The domed lid on our robot's head guards the manual door release, so two security screws hold it down. Each needs something to screw into.

Heights are from the flat ABS flange that the lid closes on, radii from the robot's axis. The flange has a round hatch of radius 168, and a sponge seal begins at radius 193.5. The lid is 3 mm thick. Its outside starts at radius 205, rising at 48°, and passes radius 160 at height 38 and radius 90 at height 66. The M4 screw goes in square to the lid's surface, 22 mm up, into a press-in threaded insert 5 mm across and 6 long. The piece is glued to the flange. Allow for a 150 N upward tug on one screw. We need 400 a year.

The block joins a level flange to a sloping, curved lid, with a screw hole square to the slope. That is awkward to clamp and mill, and 400 a year don't justify a mould. Printed in PA12 powder, the shape comes straight out, hole included.

Its foot fills the ring between hatch and seal, from radius 168.5 to 193, with 0.5 mm clear on both sides. It spans 6°, about 19 mm. That gives 464 mm² of glue, so a 150 N tug is 0.3 MPa on average. Nylon doesn't bond easily, so the joint must be tested.

The top follows the lid's inside with a gap of 0.05 mm. The screw then pulls the lid onto a full face and doesn't dent it.

The 4.7 mm hole runs about 8 mm into the block, deep enough for the 6 mm insert and a little of the screw's tip. The insert bears the thread, since the lid comes off for service and a thread in nylon would wear. In a 5 mm hole, as wide as the insert, nothing would grip it and a tug on the screw could draw it out. At 4.7 mm the insert bites 0.15 mm into the nylon all round, and a 150 N tug is 1.6 MPa on the 94 mm² of nylon that hold it, which they bear easily. Printed holes vary a little, so a 4.9 mm pin must not go in.

The part in build123d (millimetres):

```python
"""Dome block. It is bonded to the flange on top of the head's band and takes one of the two security screws of the dome, the lid.
Heights count from the ground: the flange lies at z = 1180. The robot's axis is z, and the block stands toward -y."""

from math import atan2, degrees
from build123d import *

WALL = 3
RING_Z = (1036, 1058)
RING_R = (211, 247.5)
BAND = [(RING_R[1], RING_Z[1]), (234, 1122), (209, 1180)]
BAND_TOP, HATCH_R = BAND[-1][1], 168
RIM_GAP = (0.3, 0.1)  # under the trimmed rims of band and dome
DOME = [(205, BAND_TOP + RIM_GAP[1]), (160, 1218), (90, 1246), (0, 1258)]
CLIP_SPAN = 6
SEAL_R = (193.5, 199.5)
DOME_SCREW_Z = 1202


def outward(r, bearing, z, rise=0):
    """A place whose z points out of the body."""
    return Rot(0, 0, bearing) * Pos(0, -r, z) * Rot(90 - rise, 0, 0)


def point_at_height(curve, z):
    """Radius of a profile at a height, and how far its face looks upward there."""
    lo, hi = 0, 1
    for _ in range(30):
        u = (lo + hi) / 2
        lo, hi = (u, hi) if (curve @ u).Y < z else (lo, u)
    return (curve @ u).X, degrees(atan2(-(curve % u).X, (curve % u).Y))


def dome_curve():
    return Edge.make_spline([Vector(p) for p in DOME], [Vector(-2, 2.2), Vector(-1, 0)])


def on_dome(bearing, z):
    r, rise = point_at_height(dome_curve(), z)
    return outward(r, bearing, z, rise)


def outline(*corners):
    """A polygon; a third number rounds that corner."""
    with BuildSketch() as section:
        with BuildLine():
            Polyline(*[c[:2] for c in corners], close=True)
        make_face()
        for x, y, r in (c for c in corners if len(c) == 3):
            fillet(section.vertices().sort_by_distance((x, y, 0))[0], r)
    return section.sketch


def box_section(radii, heights):
    return outline((radii[0], heights[0]), (radii[1], heights[0]), (radii[1], heights[1]), (radii[0], heights[1]))


def swept_round(section, span=360, mode=Mode.ADD):
    """Revolves a section (radius, height) about z, evenly to both sides of -y."""
    revolve(Rot(0, 0, 0 if span == 360 else -90 - span / 2) * (Plane.XZ * section), Axis.Z, span, mode=mode)


def wall_holes(places, d, reach=16):
    with Locations(*places):
        Cylinder(d / 2, reach, mode=Mode.SUBTRACT)


def dome_section(inset):
    crown = dome_curve()
    points = [crown @ (k / 10) + (crown % (k / 10)).rotate(Axis.Z, 90) * inset for k in range(11)]
    with BuildSketch() as section:
        with BuildLine():
            Spline(*points, tangents=[crown % 0, crown % 1])
            Polyline(points[-1], (0, points[0].Y), points[0])
        make_face()
    return section.sketch


with BuildPart() as block:
    swept_round(box_section((HATCH_R + 0.5, SEAL_R[0] - 0.5), (BAND_TOP, BAND_TOP + 35)), CLIP_SPAN)
    swept_round(dome_section(WALL + 0.05), mode=Mode.INTERSECT)
    wall_holes([on_dome(0, DOME_SCREW_Z)], 4.7, 22)  # the insert is 5 across, and so bites into the nylon

result = block.part
```
